- The running surface of a driven wheel on an indoor robot; 400 a year.
- It sits on a steel rim 160 mm in diameter and 50 mm wide, with 1 mm chamfers at the edges. The rim is knurled and primed, and has two grooves round it, 6 mm wide and 2 mm deep, starting 12 and 32 mm from one edge.
- Rolling diameter: 180 mm.
- Load 1,390 N, at up to 1.5 m/s.
- Torque 45 N m continuous, 120 N m peak.
- The robot turns on the spot, so the tyre also scrubs sideways.
- Floor: dry sealed concrete, 5 to 40 °C.

The tyre must pass 120 N m to the rim and not creep off sideways. It is TPU, moulded straight onto the rim. The peak torque is 1,500 N at the 80 mm radius; over the 160 x 48 mm bond that is 0.06 MPa of shear, a light duty for a primed and knurled surface. Two inner ribs fill the rim's grooves and hold the tyre against side forces even if the bond weakens.

The tread is 10 mm thick at its middle and 48 mm wide, so it ends 1 mm inside each rim edge, clear of the chamfers. The surface is crowned by 1 mm in radius. The mould parts at the crown, and the fall to either side is the draft that each half needs. Chamfers of 3 mm keep the edges from tearing when the wheel scrubs.

The part in build123d (millimetres):

```python
"""Wheel tyre. z = 0 is the tyre's own edge, 1 mm inside the rim edge from which the grooves are measured."""

from build123d import *

WHEEL_D = 180
WHEEL_W = 50
HUB_D = 160
TREAD_KEYS, TREAD_KEY_W, TREAD_KEY_D = (12, 32), 6, HUB_D - 4  # grooves in the rim that hold the tread


def area(x0, x1, y0, y1, r=0.0, mode=Mode.ADD):
    with Locations(((x0 + x1) / 2, (y0 + y1) / 2)):
        if r:
            RectangleRounded(abs(x1 - x0), abs(y1 - y0), r, mode=mode)
        else:
            Rectangle(abs(x1 - x0), abs(y1 - y0), mode=mode)


r = WHEEL_D / 2
with BuildPart() as tyre:
    with BuildSketch(Plane.XZ):
        with BuildLine():
            Polyline((r - 1, 3), (r - 4, 0), (HUB_D / 2, 0), (HUB_D / 2, WHEEL_W - 2), (r - 4, WHEEL_W - 2), (r - 1, WHEEL_W - 5))
            ThreePointArc((r - 1, WHEEL_W - 5), (r, WHEEL_W / 2 - 1), (r - 1, 3))
        make_face()
        for z in TREAD_KEYS:
            area(TREAD_KEY_D / 2, HUB_D / 2, z - 1, z - 1 + TREAD_KEY_W)
    revolve(axis=Axis.Z)

result = tyre.part
```
